Job: the top and nose of a closed robot hull that works outdoors. Datum is the hull's centre, z = 0 at its underside, front toward -x.

The side plates fix the outline. Its corners in (x, z) are (163, 101.5), (-147, 101.5), (-163, 85.5), (-163, 20), (-143, 0), then along the underside to the floor's edge at x = -98. The side plates begin at y = ±112, and the rear wall ends at z = 100. All these joints are permanent.

A deck of 254 x 204 seals on top. Its 14 M4 screws are at x = ±31.75 and ±95.25 with y = ±96, and at x = ±121 with y = 0 and ±59.5. Gearmotors 52 across and 147 long, and an electronics unit 184 long, must go in under it.

Two M5 handle screws pass through the front at y = ±56, z = 57.5, into nuts on a part behind. They pull outward with 250 N together. We build 100 a year.

The outline has four corners of 45 degrees, so one strip of sheet can wrap from the rear edge over the nose to the underside. I use 5052 at 1.5 mm, laser cut, with four bends of 3 mm inside radius. It is welded to its neighbours and then powder coated.

The opening is 224 x 174 mm with 10 mm corners. A 147 mm gearmotor passes across it and the 184 mm electronics unit along it. A band 15 mm wide stays under the deck's edge all round for the seal, and the deck screws stand in it, 9 mm from the opening.

A 1.5 mm sheet would give an M4 screw only two turns of thread. The 14 holes are therefore 5.4 mm, for clinch nuts pressed in from below.

The handle's holes are 6 mm, loose on M5, because their nuts are on another part and welding shifts the wall a little.

CAD program (CadQuery, mm):

```python
"""Hull top."""

import math
import cadquery as cq

HULL_L = 326
HULL_W = 244
HULL_H = 101.5
CLEARANCE = 48.5
SHEET = 1.5
EDGE_R = 4.5  # outside all bends
NOSE_TOP = 16  # 45 degree facets of the front
NOSE_BOTTOM = 20
SEAM_X = -98  # butt weld under the hull, behind the front motors
OPENING = (224, 174, 10)  # under the deck: length, width, corner radius
SIDE_FLANGE = 10
SHEET_W = HULL_W - 2 * SIDE_FLANGE
CLINCH = {4: (5.4, 7.9, 2), 5: (6.4, 8.7, 2)}  # shank, body, height
DECK = (254, 204, 10)
DECK_SIDE_PITCH = 63.5
DECK_END_PITCH = 59.5
DECK_EDGE = 6
DECK_SCREWS = [((i - 1.5) * DECK_SIDE_PITCH, s * (DECK[1] / 2 - DECK_EDGE)) for s in (-1, 1) for i in range(4)]
DECK_SCREWS += [(s * (DECK[0] / 2 - DECK_EDGE), i * DECK_END_PITCH) for s in (-1, 1) for i in (-1, 0, 1)]
HANDLE_Z = 106
HANDLE_PITCH = 112
HANDLE_HOLE = 6  # in the front wall


def hull_profile(inset=0):
    """The hull seen from the side, drawn in by inset."""
    x, slant = HULL_L / 2 - inset, inset * math.tan(math.radians(22.5))
    low, high = inset, HULL_H - inset
    points = [(x, high), (NOSE_TOP - HULL_L / 2 + slant, high), (-x, HULL_H - NOSE_TOP - slant), (-x, NOSE_BOTTOM + slant),
              (NOSE_BOTTOM - HULL_L / 2 + slant, low), (x, low)]
    profile = cq.Sketch().polygon(points + points[:1])
    if inset < EDGE_R:
        profile = profile.vertices("not (>X and >Y)").fillet(EDGE_R - inset).reset()
    return profile


def floor_zone():
    """The part of the hull's section that belongs to the floor sheet."""
    return (
        cq.Workplane("XY", origin=(SEAM_X, 0, -1))
        .box(HULL_L, SHEET_W, HULL_H - SHEET + 1, centered=(False, True, False))
    )


outer = cq.Workplane("XZ").placeSketch(hull_profile()).extrude(SHEET_W / 2, both=True)
inner = cq.Workplane("XZ").placeSketch(hull_profile(SHEET)).extrude(SHEET_W / 2, both=True)
top = outer.cut(inner).cut(floor_zone())

deck_plane = cq.Workplane("XY", origin=(0, 0, HULL_H))
opening = deck_plane.rect(*OPENING[:2]).extrude(-SHEET).edges("|Z").fillet(OPENING[2])
deck_holes = deck_plane.pushPoints(DECK_SCREWS).circle(CLINCH[4][0] / 2).extrude(-SHEET)
top = top.cut(opening).cut(deck_holes)

handle_holes = (
    cq.Workplane("YZ", origin=(-HULL_L / 2, 0, HANDLE_Z - CLEARANCE))
    .rarray(HANDLE_PITCH, 1, 2, 1)
    .circle(HANDLE_HOLE / 2)
    .extrude(SHEET)
)
top = top.cut(handle_holes)

result = top
```
